A loaded wafer cassette weighs 14 kg, and an operator in gloves lifts it and turns it over by a handle on each side. This is the right one.

- It mounts on a flat plate. Two vented M5 screws, bored through their length, stand 7 mm out of the plate at (7.5, −33.5) and (263.5, 33.5) mm.
- Two more screw heads, at (7.5, 33.5) and (263.5, −33.5), must stay open to a straight hex key.
- Room for fingers: 23 mm or more between handle and plate.
- Nothing may stand more than 50 mm off the plate, because of the oven door.
- Load: 200 N, outward or sideways.
- Oven at 550 °C, then an ultrasonic bath.
- 100 a year, with no special tooling.

A single bent rod needs no welds and has no crevices along the grip. The blind threads in its feet do take in bath water, which drains through the bores of the vented screws. I take 12 mm 304, which bends well and gives a hand something round to hold.

The rod's centre runs 32 mm off the plate, leaving 26 mm for fingers and reaching 38 mm out. From one foot it runs straight along the plate, then cranks 27° near the middle to reach the opposite corner, which leaves the other two screws open. Treated as a simple beam 265 mm long, 200 N at the middle gives 200 × 265 / 4 / 170 = 78 MPa, well inside annealed 304.

The bends at the feet have a 15 mm radius and the knee 40 mm. That leaves 17 mm of straight rod at each end, enough for 9 mm of M5 thread and the drill point below it.

The model, in build123d:

```python
"""Right handle. The plate's outer face is z = 0, and the handle stands out from it toward -z."""

from math import radians, tan
from build123d import *

SPAN = 271
THREADS = {3: (0.5, 2.5, 3.4, 6.72), 4: (0.7, 3.3, 4.5, 8.96), 5: (0.8, 4.2, 5.5, 11.2)}
TAP_DEPTH, DRILL_DEPTH = 6.5, 8.5
CORNER_X, CORNER_Y = 7.5, 33.5
HANDLE_D, HANDLE_OUT, HANDLE_RADII, HANDLE_CRANK = 12, 32, (15, 40, 15), 27
HANDLE_TAP = 9
UP = (Align.CENTER, Align.CENTER, Align.MIN)


def corners(hand):
    """Two opposite corners of a handle plate."""
    return [Pos(CORNER_X, hand * CORNER_Y), Pos(SPAN - CORNER_X, -hand * CORNER_Y)]


def blind_hole(d, drill, depth=TAP_DEPTH, beyond=DRILL_DEPTH - TAP_DEPTH):
    """The room of a tapped or reamed blind hole under z = 0."""
    with BuildPart(Plane.XY.rotated((180, 0, 0)), mode=Mode.PRIVATE) as hole:
        Cylinder(d / 2, depth, align=UP)
        Cylinder(drill / 2, depth + beyond, align=UP)
    return hole.part


def handle_path(hand):
    start, end = (at.position for at in corners(-hand))
    knee = Vector(end.X - 2 * CORNER_Y / tan(radians(HANDLE_CRANK)), start.Y)
    out = Vector(0, 0, -HANDLE_OUT)
    return [start, start + out, knee + out, end + out, end]


hand = 1

with BuildPart() as handle:
    with BuildLine() as path:
        FilletPolyline(*handle_path(hand), radius=HANDLE_RADII)
    with BuildSketch(), Locations(corners(-hand)[0]):
        Circle(HANDLE_D / 2)
    sweep(path=path.wire())
    with Locations(corners(-hand)):
        add(blind_hole(5, THREADS[5][1], HANDLE_TAP), mode=Mode.SUBTRACT)

result = handle.part
```
